An outer-rotor motor for a robot joint needs a carrier that joins its ring of magnets to the shaft. Positions are from the actuator's rear face.

- Shaft: knurled end 5.02 mm across, plain start 4.98 mm, from z 10.5 to a 7 mm collar at z 14.5.
- Back iron: bore 43.64 mm, outside 46 mm, rear end at z 12.6.
- 28 magnets, 3.8 mm wide and 1.5 mm thick, stand inside the back iron from z 15, evenly spaced.
- Sensor magnet: 6 × 2.5 mm, on the axis, rear face at z 7.8.
- The stator is 40 mm across and begins at z 15; the bell turns round it. Coils reach back to z 13.4, out to a radius of 18.9 mm. A socket on the driver board reaches forward to z 10.7.
- Torque 0.7 N m at peak, up to 1,800 rpm, balanced after assembly.
- Build 3,000 a year.

Between socket and coils there are 2.7 mm, so the bell is a flat disc 1.2 mm thick, from z 11.4 to 12.6. That leaves 0.7 mm behind it and 0.8 mm in front. It carries no magnetic flux, since the back iron does that, so it can be light: turned 6061, anodised. Six 10 mm windows take out more weight and leave 3 mm between neighbours.

A spigot of 43.6 mm centres the back iron for bonding and is turned in one clamping with the shaft bore. On its front edge, slots 4 mm wide and 0.6 mm deep form a crown. Each magnet stands in its slot at z 15, so the spacing needs no jig.

The hub grows forward to an 8 mm nose that meets the shaft's collar, which sets the bell's height when it is pressed on. To the rear, a 9 mm boss has a 6.05 mm pocket for the sensor magnet.

The model, in CadQuery:

```python
"""Rotor bell."""

import math
import cadquery as cq

LENGTH = 45
LEAD_IN = 0.3
GLUE_PLAY = 0.04
POLES = 28
STATOR_Z = 15
ROTOR_D = 46
IRON_BORE = 43.64
BELL_Z, BELL_FLOOR, BELL_RIM_D, CROWN_H, CROWN_GAP = 11.4, 12.6, 41, 0.6, 4
BELL_HUB_D, BELL_NOSE_D, BELL_HUB_Z = 9, 8, 7.8
SPOKES, WINDOW_D, WINDOW_R = 6, 10, 13
SHAFT_END_D = 5
SHAFT_STEP_Z = 14.5
SENSE_H = 2.5
SENSE_SEAT_D = 6.05


def broken(corners):
    """The (r, z) points of a turned outline; a corner given as (r, z, c) is chamfered by c."""
    points = []
    for k, (r, z, *chamfered) in enumerate(corners):
        if not chamfered:
            points.append((r, z))
            continue
        for other in (corners[k - 1], corners[(k + 1) % len(corners)]):
            share = chamfered[0] / math.dist((r, z), other[:2])
            points.append((r + (other[0] - r) * share, z + (other[1] - z) * share))
    return points


SPIGOT_D = IRON_BORE - GLUE_PLAY
CROWN_TOP = STATOR_Z + CROWN_H
SENSE_TOP = BELL_HUB_Z + SENSE_H
BELL_OUTLINE = broken([
    (SENSE_SEAT_D / 2, BELL_HUB_Z, LEAD_IN), (BELL_HUB_D / 2, BELL_HUB_Z, LEAD_IN), (BELL_HUB_D / 2, BELL_Z), (ROTOR_D / 2, BELL_Z, LEAD_IN),
    (ROTOR_D / 2, BELL_FLOOR), (SPIGOT_D / 2, BELL_FLOOR), (SPIGOT_D / 2, CROWN_TOP, LEAD_IN), (BELL_RIM_D / 2, CROWN_TOP),
    (BELL_RIM_D / 2, BELL_FLOOR), (BELL_NOSE_D / 2, BELL_FLOOR), (BELL_NOSE_D / 2, SHAFT_STEP_Z),
    (SHAFT_END_D / 2, SHAFT_STEP_Z, LEAD_IN), (SHAFT_END_D / 2, SENSE_TOP), (SENSE_SEAT_D / 2, SENSE_TOP)])

windows = (
    cq.Workplane("XY")
    .polarArray(WINDOW_R, 0, 360, SPOKES)
    .circle(WINDOW_D / 2)
    .extrude(LENGTH)
)

# the crown spaces the magnets
crown_gaps = (
    cq.Workplane("XY", origin=(0, 0, STATOR_Z))
    .polarArray(BELL_RIM_D / 2, 0, 360, POLES)
    .rect(CROWN_GAP, CROWN_GAP)
    .extrude(CROWN_H)
)

bell = (
    cq.Workplane("XZ")
    .polyline(BELL_OUTLINE)
    .close()
    .revolve(360, (0, 0), (0, 1))
    .cut(windows)
    .cut(crown_gaps)
)

result = bell
```
